- Drives a toothed belt from each of the two wrist motors in a robot's forearm; 800 a year.
- Belt: HTD 5M, 12 mm wide. The ratios need 24 teeth here.
- Datum: the motor's mounting face. The belt's middle runs 21.5 mm out from it.
- Shaft: 14 mm across and 30 long, with a 5 mm key that stands 2 mm proud.
- A mounting plate covers the first 5 mm. A cover's inside is 33 mm out.
- The pulley at the other end guides the belt on its outer side only.
- Torque: 1.27 N m rated, 3.8 peak, reversing, at up to 5,600 rpm.
- It is fitted and removed from the shaft's end. Dry, closed space.

At peak the belt pulls 3.8 / 0.0191 = 200 N, which is light work for 6061. The blank is turned, the 24 HTD grooves are milled and the keyway is broached.

The pulley is 22 mm long and starts 6 mm from the motor's face, 1 mm clear of the plate. The toothed part is 13 mm wide and 37.06 across, so the belt has 0.5 mm on each side.

There is one flange, 43 mm across, on the motor's side. The far pulley guards the other side, so the belt is held between the two and still slides on to this pulley from outside.

The hub, 28 mm across and 7 long, gives an M4 set screw a full 7 mm of thread. The screw sits a quarter turn from the key: the key takes the torque and the screw only stops the pulley from creeping along the shaft.

The model, in CadQuery:

```python
"""Wrist motor pulley. Its z starts at the hub's end, 6 mm out from the motor's mounting face, and runs toward the shaft's end."""

import math
import cadquery as cq

LEAD_IN = 0.5
SHAFT, KEY, KEY_PROUD = 14, 5, 2
BELT_PITCH = 5
PITCH_OVER = 0.57
GAP_DEEP, GAP_ROUND, GAP_FLANK, TIP_ROUND = 2.16, 1.6, 6, 0.5  # the HTD 5M groove: depth, radius of its floor, flare of a flank, radius at the tips
PULLEY_HUB, PULLEY_FLANGE, PULLEY_TEETH, PULLEY_LIP = 7, 2, 13, 3
TEETH = 24
SLIP = 0.02
TEETH_FROM = PULLEY_HUB + PULLEY_FLANGE
TEETH_TO = TEETH_FROM + PULLEY_TEETH
SET_SCREW = 4
FLANGE_EDGE = 0.3


def polar(radius, angle):
    return cq.Vector(radius * math.cos(math.radians(angle)), radius * math.sin(math.radians(angle)), 0)


def gap_centres(rim):
    """Of the arcs of the gap on +x: the floor's, and that of the tip on its +y side, which runs out just over the rim."""
    flank = polar(1, GAP_FLANK)
    floor = cq.Vector(rim - GAP_DEEP + GAP_ROUND, 0, 0)
    foot = floor + polar(GAP_ROUND + TIP_ROUND, 90 + GAP_FLANK)
    rise = math.sqrt(foot.dot(flank) ** 2 + (rim - 0.9 * TIP_ROUND) ** 2 - foot.Length ** 2) - foot.dot(flank)
    return floor, foot + flank * rise


def belt_gap(rim):
    floor, tip = gap_centres(rim)
    side, out = polar(1, 90 + GAP_FLANK), tip.normalized()
    root, shoulder, crest = floor + side * GAP_ROUND, tip - side * TIP_ROUND, tip + out * TIP_ROUND
    middle = tip + (out - side).normalized() * TIP_ROUND
    outer = crest + out
    return (
        cq.Workplane("XY", origin=(0, 0, TEETH_FROM))
        .moveTo(root.x, -root.y)
        .threePointArc((floor.x - GAP_ROUND, 0), (root.x, root.y))
        .lineTo(shoulder.x, shoulder.y)
        .threePointArc((middle.x, middle.y), (crest.x, crest.y))
        .lineTo(outer.x, outer.y)
        .lineTo(outer.x, -outer.y)
        .lineTo(crest.x, -crest.y)
        .threePointArc((middle.x, -middle.y), (shoulder.x, -shoulder.y))
        .close()
        .extrude(PULLEY_TEETH)
    )


pulley_radius = TEETH * BELT_PITCH / (2 * math.pi) - PITCH_OVER
across = round(2 * pulley_radius, 2)
hub = SHAFT + 14
hub_r, rim_r, bore_r = hub / 2, across / 2, (SHAFT + SLIP) / 2
flange_r = round(across) / 2 + PULLEY_LIP

# A section of (radius, z) to revolve about z
pulley = (
    cq.Workplane("XZ")
    .polyline([
        (bore_r + LEAD_IN, 0),
        (hub_r - LEAD_IN, 0),
        (hub_r, LEAD_IN),
        (hub_r, PULLEY_HUB),
        (flange_r - FLANGE_EDGE, PULLEY_HUB),
        (flange_r, PULLEY_HUB + FLANGE_EDGE),
        (flange_r, TEETH_FROM - FLANGE_EDGE),
        (flange_r - FLANGE_EDGE, TEETH_FROM),
        (rim_r, TEETH_FROM),
        (rim_r, TEETH_TO),
        (bore_r + LEAD_IN, TEETH_TO),
        (bore_r, TEETH_TO - LEAD_IN),
        (bore_r, LEAD_IN),
    ])
    .close()
    .revolve(360, (0, 0, 0), (0, 1, 0))
)

gap = belt_gap(pulley_radius)
for k in range(TEETH):
    pulley = pulley.cut(gap.rotate((0, 0, 0), (0, 0, 1), k * 360 / TEETH))

# A keyway on the +x side of the bore
reach = SHAFT / 2 + KEY_PROUD + 0.3
keyway = cq.Workplane("XY").box(reach, KEY, TEETH_TO, centered=(False, True, False))

# The set screw's tapped hole, through the hub's +y side into the bore
set_screw_hole = (
    cq.Workplane("XZ", origin=(0, hub / 2, PULLEY_HUB / 2))
    .circle(SET_SCREW / 2)
    .extrude((hub - SHAFT) / 2 + 2)
)

result = pulley.cut(keyway).cut(set_screw_hole)
```
